Cooling water enters and leaves a pump's outlet section through two of these, in two different places. One design must serve both. Depths are from the face that the hose fitting meets.

- Hose side: G1/4 female thread, 12 mm of full thread.
- Place A: it passes a steel wall lying 1 to 6 mm deep, then enters a copper block that starts at 21 mm. The block's hole is Ø14.1 and 39 mm long. An 8 mm water way meets it from the side, centred 56 mm deep, and must stay clear.
- Place B: it passes a 2 mm wall, 9 mm deep on the part's axis and sloping by 37°, and joins a 10 × 1 mm copper water tube that ends at 45 mm, in line with it.
- The holes in both walls will suit the part.
- Water at 3 bar and 5 L/min; the passage must be no narrower than the tube's 8 mm bore.
- It must bear the spanner's torque on the fitting.
- 400 a year, two to a pump.

Both places want a stout head in a wall and a slim nose behind it, so one turned part does for both. Stainless steel 304 resists the water, welds or brazes into the walls, and takes a spanner's torque better than copper.

The head is Ø22 × 20 mm. That leaves 4.4 mm of metal round the thread, and meets the outer face of either wall all round, for weld or braze. The core is drilled 15 mm deep, so the tap has room beyond 12 mm of thread.

The nose is Ø14, which fits the block's hole with 0.1 mm on the diameter for braze, and takes the length to 52 mm. In its end is a socket of Ø10.1 × 7 mm for the water tube, which meets the socket's floor at 45 mm. In the copper block the socket simply stays open, and the nose ends where the block's water way begins, at 52 mm. An 8 mm bore runs right through, so the port never throttles the tube.

CAD program (FreeCAD, mm):

```python
"""Foreline port."""

import FreeCAD as App
import Part
from FreeCAD import Vector

BRAZE_PLAY = 0.1
COIL_D = 10
COIL_BORE = 8
SOCKET = 7
G14 = 13.16
G14_CORE = 11.8
WATER_THREAD = 12
PORT_D, PORT_HEAD, PORT_NOSE, PORT_L, PORT_DRILL = 22, 20, 14, 52, 15  # head's diameter and length, nose's diameter, whole length, depth of the core drill
CHAMFER = 0.5


def boss(d, length, hole, depth, core=0, core_depth=0):
    """A round piece with its tapped face at z = 0, standing below it."""
    part = Part.makeCylinder(d / 2, length, Vector(0, 0, -length))
    top = [e for e in part.Edges if abs(e.CenterOfMass.z) < 1e-6]
    part = part.makeChamfer(CHAMFER, top)
    part = part.cut(Part.makeCylinder(hole / 2, depth, Vector(0, 0, -depth)))
    if core:
        part = part.cut(Part.makeCylinder(core / 2, core_depth, Vector(0, 0, -core_depth)))
    return part


part = boss(PORT_D, PORT_HEAD, G14, WATER_THREAD, G14_CORE, PORT_DRILL)
nose = Part.makeCylinder(PORT_NOSE / 2, PORT_L - PORT_HEAD, Vector(0, 0, -PORT_L))
part = part.fuse(nose).removeSplitter()
part = part.cut(Part.makeCylinder(COIL_BORE / 2, PORT_L + 2, Vector(0, 0, -PORT_L - 1)))
part = part.cut(Part.makeCylinder((COIL_D + BRAZE_PLAY) / 2, SOCKET, Vector(0, 0, -PORT_L)))

result = part
Part.show(result)
```
